An angle sensor reads a small magnet that turns with a motor's shaft. This part carries the magnet. Distances count from the shaft's end.

- Shaft: steel, last 6 mm 9.98 mm in diameter, then a 17 mm shoulder. Its end has an M3 thread, 7.5 mm deep.
- Magnet: disc 10 x 2.5 mm, magnetised across its diameter. Its free face must stand 7.5 mm beyond the shaft's end, square and centred.
- The magnet's field must not be drawn off by steel close behind it.
- A fixed steel screen with a 16 mm hole surrounds the shaft just before its end.
- Up to 6,000 rpm, either way; a bearing of 17 mm bore must pass over the part when it is changed.
- One per motor, 10,000 a year.

Steel would short the magnet's field, so the holder is brass, which also turns fast from bar. Everything that matters is concentric, and a lathe gives that directly.

One end has a 10.01 mm bore, 5.7 mm deep, that slips over the 9.98 mm shaft. It seats on the shaft's end, not on the shoulder, where 0.3 mm stays free. That end face therefore sets the magnet's height. A 1.5 mm web takes an M3 screw through a 3.4 mm hole. The head sinks into a 6 mm recess, 3.5 mm deep, under the magnet. The screw must be austenitic stainless, such as A2, because its 3 mm head ends only 0.5 mm behind the magnet and other stainless grades are magnetic.

The other end has a 10.06 mm pocket, 2.5 mm deep, for the magnet, which is bonded in last. Its back is then 5 mm from the steel shaft. The total length is 13.2 mm, which puts the free face at 7.5 mm. At 14 mm outside, the holder clears the screen by 1 mm all round, and the bearing passes over it.

CAD program (OpenSCAD, mm):

```openscad
// Magnet holder; z = 0 on the end that slips over the shaft, so the shaft's end lies at z = 5.7. The magnet's pocket is at the top.

$fn = 96;

CLEAR_3 = 3.4;
STUB_D = 10;
HOLDER_D = 14;
HOLDER_L = 13.2;
HOLDER_BORE_L = 5.7;
HOLDER_WEB = 1.5;
HOLDER_RECESS_D = 6;
TARGET_D = 10;
TARGET_T = 2.5;

r = HOLDER_D / 2;
web_end = HOLDER_BORE_L + HOLDER_WEB;
pocket = TARGET_D / 2 + 0.03;

module holder() {
    rotate_extrude()
        polygon([
            [STUB_D / 2 + 0.5, 0],
            [r, 0],
            [r, HOLDER_L - 0.3],
            [r - 0.3, HOLDER_L],
            [pocket, HOLDER_L],
            [pocket, HOLDER_L - TARGET_T],
            [HOLDER_RECESS_D / 2, HOLDER_L - TARGET_T],
            [HOLDER_RECESS_D / 2, web_end],
            [CLEAR_3 / 2, web_end],
            [CLEAR_3 / 2, HOLDER_BORE_L],
            [STUB_D / 2 + 0.005, HOLDER_BORE_L],
            [STUB_D / 2 + 0.005, 0.5]
        ]);
}

holder();
```
